- Spindle that moves a gripper's cam along the axis. Datum: front face of its bearing; forward is toward the cam.
- Bearing: 12 mm bore, 12 wide, inner ring 17 across. An M12 x 1 lock nut, 4 thick, clamps that ring from behind.
- Cam: hardened stainless 420 with a Tr 12 x 2 thread. With the cam back, the thread spans 3 to 21 mm forward, a relief of 12.8 mm bore runs on to 25, and the blind bore ends at 26, its last millimetre 10 mm wide. The cam moves 7.75 mm forward and 0.6 back. Keep five turns engaged.
- Motor shaft: 5 mm, ending 10 mm behind the datum, up to 0.11 mm off axis. A 2 x 10 mm cross pin through it, 14 mm behind, brings the torque. The shaft must carry no thrust.
- Loads: 850 N either way, 0.8 N m.
- Greased, indoors; needed: 3,000 a year.

The cam's thread is hardened 420. I make the screw of the same steel, turned, hardened and ground on its journal, and nickel-plate it so that the two don't run bare on each other.

The thread ends 24 mm forward, 0.4 mm short of the end of the cam's thread relief at the rear stop, and still keeps five turns in the cam at the forward one. A collar of 15 x 1.5 mm bears on the inner ring, low enough for the cam to come back to 2.4 mm.

The journal is 12.005 mm, a light press fit. Behind it the tail is threaded M12 x 1. The 10.5 mm relief round the shaft's bore leaves 63 mm², so 850 N gives 14 MPa there before the nut's clamping load.

The tail is bored 5.5 mm, and its slot is 2.3 mm wide and open to the rear. The shaft can float 0.25 mm along the slot and 0.15 mm across it, more than its 0.11 mm offset, and no thrust reaches it.

CAD program (CadQuery, mm):

```python
"""Slide screw. z = 0 is the collar's face, on the bearing. The tail is threaded M12 x 1 for the lock nut."""

from math import radians, tan
import cadquery as cq

SCREW_D, LEAD = 12, 2  # Tr 12 x 2, one start: at a lead angle of 3.3 degrees it locks itself down to a friction of 0.056
FLANKS = 30
SCREW_MAJOR_D = 11.9
SCREW_GROOVE = (9.5, 0.67)
EDGE = 0.4  # broken edges and lead-ins
DRILL_POINT = 140
BEARING_BORE = 12
SCREW_L, SCREW_CHAMFER, TAIL_L, TAIL_CHAMFER = 24, 1.3, 16.5, 0.7
COLLAR_D, COLLAR_L = 15, 1.5
SCREW_RELIEF_D, SCREW_RELIEF_L, SCREW_ROOT_R = 9.3, 3, 1
JOURNAL_D, JOURNAL_L = BEARING_BORE + 0.005, 10  # k5
RELIEF_W, JOURNAL_RELIEF_D, TAIL_RELIEF_D = 1.5, 11.4, 10.5
SHAFT_ROOM_D, SHAFT_ROOM_L = 5.5, 8.5  # the motor's shaft floats in it
DRIVE_PIN_D = 2
DRIVE_SLOT_W, DRIVE_SLOT_DEPTH = DRIVE_PIN_D + 0.3, 4.5  # the motor's shaft floats across the slot too
SCREW_PHASE = 3  # where the screw's groove begins


def point_length(d):
    return d / 2 / tan(radians(DRILL_POINT / 2))


def thread_grooves(groove, open_d, first, last):
    """Single turns of the slide screw's groove; the first begins on +x at z = first."""
    root_d, root_w = groove
    mouth = root_w + abs(open_d - root_d) * tan(radians(FLANKS / 2))
    path = cq.Wire.makeHelix(LEAD, LEAD, root_d / 2)
    turn = (
        cq.Workplane("XZ")
        .polyline([(root_d / 2, -root_w / 2), (open_d / 2, -mouth / 2), (open_d / 2, mouth / 2), (root_d / 2, root_w / 2)])
        .close()
        .sweep(path, isFrenet=True)
    )
    return [turn.translate((0, 0, first + k * LEAD)) for k in range(round((last - first) / LEAD) + 1)]


r, neck, collar, journal, tail = SCREW_MAJOR_D / 2, SCREW_RELIEF_D / 2, COLLAR_D / 2, JOURNAL_D / 2, BEARING_BORE / 2
start, room, room_end = COLLAR_L + SCREW_RELIEF_L, SHAFT_ROOM_D / 2, SHAFT_ROOM_L - TAIL_L
grooves = thread_grooves(SCREW_GROOVE, SCREW_D + 0.1, SCREW_PHASE, SCREW_L)
spindle = (
    cq.Workplane("XZ")
    .polyline([(0, start), (r, start), (r, SCREW_L - SCREW_CHAMFER), (r - SCREW_CHAMFER, SCREW_L), (0, SCREW_L)])
    .close()
    .revolve(360, (0, 0), (0, 1))
)
for groove in grooves:
    spindle = spindle.cut(groove)

profile = [  # tail, journal, collar and neck
    (room + EDGE, -TAIL_L), (tail - TAIL_CHAMFER, -TAIL_L), (tail, TAIL_CHAMFER - TAIL_L), (tail, -JOURNAL_L - RELIEF_W),
    (TAIL_RELIEF_D / 2, -JOURNAL_L - RELIEF_W), (TAIL_RELIEF_D / 2, -JOURNAL_L), (journal - EDGE, -JOURNAL_L),
    (journal, EDGE - JOURNAL_L), (journal, -RELIEF_W), (JOURNAL_RELIEF_D / 2, -RELIEF_W), (JOURNAL_RELIEF_D / 2, 0),
    (collar, 0), (collar, COLLAR_L), (neck, COLLAR_L), (neck, start), (0, start),
    (0, room_end + point_length(SHAFT_ROOM_D)), (room, room_end), (room, EDGE - TAIL_L),
]
screw = (
    cq.Workplane("XZ")
    .polyline(profile)
    .close()
    .revolve(360, (0, 0), (0, 1))
    .edges("%CIRCLE")
    .filter(lambda e: abs(e.radius() - neck) < 0.001 and abs(e.Center().z - COLLAR_L) < 0.001)
    .fillet(SCREW_ROOT_R)
)

# the drive pin's slot
half = [(DRIVE_SLOT_W / 2 + EDGE, -TAIL_L), (DRIVE_SLOT_W / 2, EDGE - TAIL_L), (DRIVE_SLOT_W / 2, DRIVE_SLOT_DEPTH - TAIL_L)]
slot = (
    cq.Workplane("YZ")
    .polyline(half + [(-y, z) for y, z in reversed(half)])
    .close()
    .extrude(collar, both=True)
)

result = screw.cut(slot).union(spindle)
```
